We need the first pinion of a small servo's gear train. It sits on a motor shaft 1.0 mm in diameter, with a flat that leaves 0.8 mm. Measured from the motor's front face, the flat runs from 1.2 mm to the shaft's end at 2.9 mm. A housing deck ends at 1.1 mm, and a rib above the shaft starts at 3.2 mm.

It drives a nylon wheel of 47 teeth, module 0.2, 20° flanks, profile shift −0.45, at a centre distance of 5.6 mm. The wheel's face lies between 1.3 and 2.1 mm. The ratio is 47:9. The motor enters from below, so the pinion slides into mesh endwise. It runs greased at up to 23,000 rpm in both directions and carries 1.05 N·mm when the motor stalls. Quantity: 200,000 a year.

The load is tiny: 1.05 N·mm on a 0.9 mm pitch radius is 1.2 N. Nylon carries that, runs quietly in grease and comes finished from the mould, where a brass pinion would have to be cut.

Nine teeth at module 0.2 get a profile shift of +0.45, which matches the wheel's −0.45 and keeps the 5.6 mm distance. It also broadens the roots and leaves 0.24 mm of nylon between them and the bore. The pinion is 1.6 mm tall, twice the wheel's face, so a seated pinion covers the whole mesh and the shaft's flat gets a longer grip.

The bore is a D, 0.01 mm tighter than the shaft. The flat carries the torque, so the press fit can stay light enough not to split the thin rim. It can't be relied on to keep the pinion in place: the moulded bore may come out 0.02 mm over its drawn size, which is 0.01 mm loose on the shaft. The rib, 0.4 mm above the pinion, keeps a loose one on. If it rises that far, about 0.5 mm of the wheel's 0.8 mm face stays in mesh. The upper tooth ends are chamfered, because that end enters the mesh first. A small lead-in opens the bore below.

The model, in CadQuery:

```python
"""Pinion. Origin: the middle of its underside, 1.2 mm above the motor's front face; Z points to the shaft's end."""

import math
import cadquery as cq

LEAD_IN, SMALL_LEAD_IN = 0.3, 0.12
MODULE, PINION, WHEEL, ANGLE = 0.2, 9, 47, 20
SHIFT, SHORT = 0.45, 0.08  # shift: + on the pinion, - on the wheel; short: off the pinion's tips, in modules
BACKLASH, TIP_ROOM = 0.1, 0.25  # in modules
PIN_GRIP = 0.01
PINION_H = 1.6
MOTOR_SHAFT_D = 1.0
MOTOR_SHAFT_FLAT = 0.8


def polar(radius, degrees):
    return radius * math.cos(math.radians(degrees)), radius * math.sin(math.radians(degrees))


def lead_in(d, size):
    """The chamfer at the mouth of a hole that opens downward."""
    return cq.Workplane(obj=cq.Solid.makeCone(d / 2 + size, d / 2, size))


def d_cut(d, flat, play=0.0):
    """A circle with one flat, which faces +X and lies this far from the circle's back."""
    radius, x = (d + play) / 2, flat + (play - d) / 2
    y = math.sqrt(radius**2 - x**2)
    return cq.Workplane("XY").moveTo(x, -y).threePointArc((-radius, 0), (x, y)).close()


def tip_radii():
    """Of the pinion and of the wheel."""
    return MODULE * (PINION / 2 + 1 + SHIFT - SHORT), MODULE * (WHEEL / 2 + 1 - SHIFT)


def teeth():
    """The involute outline of the pinion, with round roots and a tooth on +X."""
    angle = math.radians(ANGLE)
    tip, mate = tip_radii()
    root = MODULE * ((PINION + WHEEL) / 2 - TIP_ROOM) - mate
    foot = root + MODULE * TIP_ROOM
    base = MODULE * PINION / 2 * math.cos(angle)
    thickness = MODULE * (math.pi / 2 + 2 * SHIFT * math.tan(angle) - BACKLASH / 2)

    def half(radius):
        roll = math.acos(min(base / radius, 1))
        return math.degrees(thickness / (MODULE * PINION) + math.tan(angle) - angle - math.tan(roll) + roll)

    radii, step = [foot + (tip - foot) * k / 4 for k in range(5)], 360 / PINION
    outline = cq.Workplane("XY").moveTo(*polar(foot, -half(foot)))
    for middle in (k * step for k in range(PINION)):
        outline = (
            outline.spline([polar(r, middle - half(r)) for r in radii[1:]], includeCurrent=True)
            .threePointArc(polar(tip, middle), polar(tip, middle + half(tip)))
            .spline([polar(r, middle + half(r)) for r in radii[-2::-1]], includeCurrent=True)
            .threePointArc(polar(root, middle + step / 2), polar(foot, middle + step - half(foot)))
        )
    return outline.close()


def pinion_teeth(height):
    """Chamfered at the upper end, which slides into mesh."""
    return (
        cq.Workplane("XY")
        .circle(tip_radii()[0] + SMALL_LEAD_IN)
        .extrude(height)
        .faces(">Z")
        .edges()
        .chamfer(LEAD_IN + SMALL_LEAD_IN)
        .intersect(teeth().extrude(height))
    )


result = (
    pinion_teeth(PINION_H)
    .cut(d_cut(MOTOR_SHAFT_D, MOTOR_SHAFT_FLAT, -PIN_GRIP).extrude(PINION_H))
    .cut(lead_in(MOTOR_SHAFT_D - 2 * SMALL_LEAD_IN, 1.5 * SMALL_LEAD_IN))
)
```
